Design the upper half of a small spacecraft's skin. The whole skin is a truncated octahedron, 404 mm between hexagons, with 165 mm edges. Yours is the top hexagon, three squares (azimuths 0, 120, 240° from −y) and three hexagons (60, 180, 300°). The lower half has the other seven faces and is welded on edge to edge, with nine straps welded inside across the seam to carry the load.

From the top hexagon's centre: a 284 mm cover is held by six M4 at 150 mm radius, toward the corners. A board 56 × 18 mm hangs directly under it, centred at x 95.5, y −34, turned −57°. The hexagon at 180° takes a 284 mm door with eight M3, in pairs 84 mm apart, 130 mm from its centre, on the four slanting sides. Hands must pass both. The screws' threads are in metal parts behind the rims. The other five faces carry bonded solar arrays of up to 0.15 kg, plugged from inside at their middles.

15 g; −70 to 103 °C; one a year.

One piece a year with seven leaning faces suits sheet formed hot over a single tool. I choose PPSU, which stays solid well above 103 °C, with a wall of 2.5 mm after forming. The seven faces have 0.36 m² over a plan of 0.19 m², so the sheet thins to about half. From 5 mm it would keep 2.6 mm on average, and less than 2.5 mm on the sides, since the top thins least. It must start at 6 mm, which leaves 3.1 mm on average, and be blown up before the tool rises, to thin more evenly. The top will still come out thicker than the sides, whose wall is to be gauged along the seam before welding; what stands over 2.5 mm at the screw rims is routed off. An array of 0.15 kg pulls only 22 N at 15 g.

The seam follows the solid's edges in a zigzag, 67 mm above and below the centre. A flat cut at the equator would take in parts of faces that lean the other way, and the sheet would lock on its tool. As it is, the hexagons lean 19° and the squares 35°. Folds have a 5 mm outside radius.

The two access openings are hexagons, 242 mm across flats, which leaves a rim of 22 mm for the screws. The top one has a notch of 60 × 22 mm, 2 mm clear all round the hanging board. The five array faces have a 25 mm hole in the middle, enough for fingertips and a plug. Openings and seam are routed, and the 4.5 and 3.4 mm screw holes drilled in a jig.

The part in CadQuery (millimetres):

```python
"""Upper shell. The origin is the centre of the whole skin, 202 mm below the top hexagon's; z points up."""

import math
import cadquery as cq

UP = (True, True, False)
CLEARANCE = {3: 3.4, 4: 4.5, 5: 5.5, 6: 6.6, 8: 8.5}
TO_HEXAGON = 202
EDGE = TO_HEXAGON * 2 / math.sqrt(6)
TO_SQUARE = EDGE * math.sqrt(2)
WALL = 2.5
EDGE_RADIUS = 5  # the sheet is drawn over rounded edges
SEAM_STEP = TO_HEXAGON / 3  # the seam zigzags along the edges, this far above and below the centre
SEAM_RUN = EDGE / math.sqrt(12)
SEAM_RADIUS = 5.5
OPENING, OPENING_RADIUS = 242, 12  # across flats, under each cover
LEAD_HOLE = 25  # behind each array
UPPER_DOOR = 180
CORNER_CIRCLE = 150  # the top cover's six flush screws
SCREW_LINE, SCREW_SPAN = 130, 84  # flush screws of the other covers
RIM_SIDES = (0, 60, 120, 180, 240, 300)
DOOR_SIDES = (60, 120, 240, 300)  # the door carries an array too, which covers its other two sides
SLEEVES = [(-28, 76, 121), (67, 36, 29), (-69, -33, 207), (102, -44, -57)]  # antenna roots on the top cover, as x, y and heading; the board hangs under the last
LONG_FEED_SCREWS = [(-9, 0), (9, 0)]  # that antenna's two screws, from the middle of its root
FEED_BOARD_W = 18
FEED_BOARD_REAR = -40
FEED_BOARD_NOSE = 7
FEED_BOARD_RADIUS, FEED_NOTCH_PLAY = 2, 2  # the shell's rim is notched round the board under the top cover


def turned(point, angle):
    a = math.radians(angle)
    return (point[0] * math.cos(a) - point[1] * math.sin(a), point[0] * math.sin(a) + point[1] * math.cos(a))


def rim_screws(sides):
    return [turned((s * SCREW_SPAN / 2, SCREW_LINE), a) for a in sides for s in (-1, 1)]


CORNERS = [turned((CORNER_CIRCLE, 0), a) for a in RIM_SIDES]


def hexagon(across, radius):
    return cq.Sketch().regularPolygon(across / math.sqrt(3), 6, angle=30).vertices().fillet(radius)


def facet(azimuth, inset=0):
    """The middle of a side face of a half, z outward: squares at 0, 120 and 240 degrees, hexagons between."""
    distance, rise = (TO_SQUARE, math.sqrt(1 / 3)) if azimuth % 120 == 0 else (TO_HEXAGON, 1 / 3)
    turn = cq.Location((0, 0, 0), (0, 0, 1), azimuth)
    tilt = cq.Location((0, 0, 0), (1, 0, 0), math.degrees(math.acos(rise)))
    return turn * tilt * cq.Location((0, 0, distance - inset))


def dome(inset, bottom):
    """The seven faces of a half, run on down to the height bottom."""
    part = cq.Workplane("XY", origin=(0, 0, bottom)).box(6 * EDGE, 6 * EDGE, TO_HEXAGON - inset - bottom, centered=UP)
    for azimuth in RIM_SIDES:
        beyond = cq.Workplane(cq.Plane(facet(azimuth, inset))).box(12 * EDGE, 12 * EDGE, 6 * EDGE, centered=UP)
        part = part.cut(beyond)
    return part.edges("not <Z").fillet(EDGE_RADIUS - inset)


def seam_waste():
    """What is trimmed off below the seam, on both sides of one square."""
    reach, floor, start, length = 200, -SEAM_STEP - 20, 175, 185
    radial = turned((0, -1), 30)
    along = turned(radial, 90)
    profile = (
        cq.Sketch()
        .polygon([
            (-reach, floor), (reach, floor), (reach, -SEAM_STEP), (SEAM_RUN, -SEAM_STEP),
            (-SEAM_RUN, SEAM_STEP), (-reach, SEAM_STEP), (-reach, floor),
        ])
        .vertices("not (<X or >X)")
        .fillet(SEAM_RADIUS)
    )
    plane = cq.Plane(
        origin=(radial[0] * start, radial[1] * start, 0),
        xDir=(along[0], along[1], 0),
        normal=(radial[0], radial[1], 0),
    )
    return cq.Workplane(plane).placeSketch(profile).extrude(length).mirror("YZ", union=True)


def shell_blank():
    skirt = -SEAM_STEP - 5
    part, waste = dome(0, skirt).cut(dome(WALL, skirt - 1)), seam_waste()
    for azimuth in (0, 120, 240):
        part = part.cut(waste.rotate((0, 0, 0), (0, 0, 1), azimuth))
    return part


def lead_faces(door):
    return [a for a in RIM_SIDES if a != door]


def opening_cut(place, sketch):
    return cq.Workplane(cq.Plane(place * cq.Location((0, 0, 1)))).placeSketch(sketch).extrude(-WALL - 4)


def hole_cut(place, points, diameter):
    return cq.Workplane(cq.Plane(place)).pushPoints(points).circle(diameter / 2).extrude(-WALL - 1)


def feed_notch():
    """The notch in the top hexagon's opening for the board that hangs under the cover."""
    x, y, heading = SLEEVES[-1]
    middle, length = feed_board_span(LONG_FEED_SCREWS)
    place = cq.Location((x, y, TO_HEXAGON), (0, 0, 1), heading) * cq.Location((middle, 0, 0))
    sketch = (
        cq.Sketch()
        .rect(length + 2 * FEED_NOTCH_PLAY, FEED_BOARD_W + 2 * FEED_NOTCH_PLAY)
        .vertices()
        .fillet(FEED_BOARD_RADIUS + FEED_NOTCH_PLAY)
    )
    return opening_cut(place, sketch)


def feed_board_span(screws):
    """The hanging board's middle, from that of its antenna's root, and its length."""
    nose = screws[-1][0] + FEED_BOARD_NOSE
    return (FEED_BOARD_REAR + nose) / 2, nose - FEED_BOARD_REAR


end_screws = CORNERS
end_screw = 4
door = UPPER_DOOR

part, opening = shell_blank(), hexagon(OPENING, OPENING_RADIUS)
for place, screws, d in ((cq.Location((0, 0, TO_HEXAGON)), end_screws, end_screw), (facet(door), rim_screws(DOOR_SIDES), 3)):
    part = part.cut(opening_cut(place, opening)).cut(hole_cut(place, screws, CLEARANCE[d]))
part = part.cut(feed_notch())
for a in lead_faces(door):
    part = part.cut(hole_cut(facet(a), [(0, 0)], LEAD_HOLE))

result = part
```
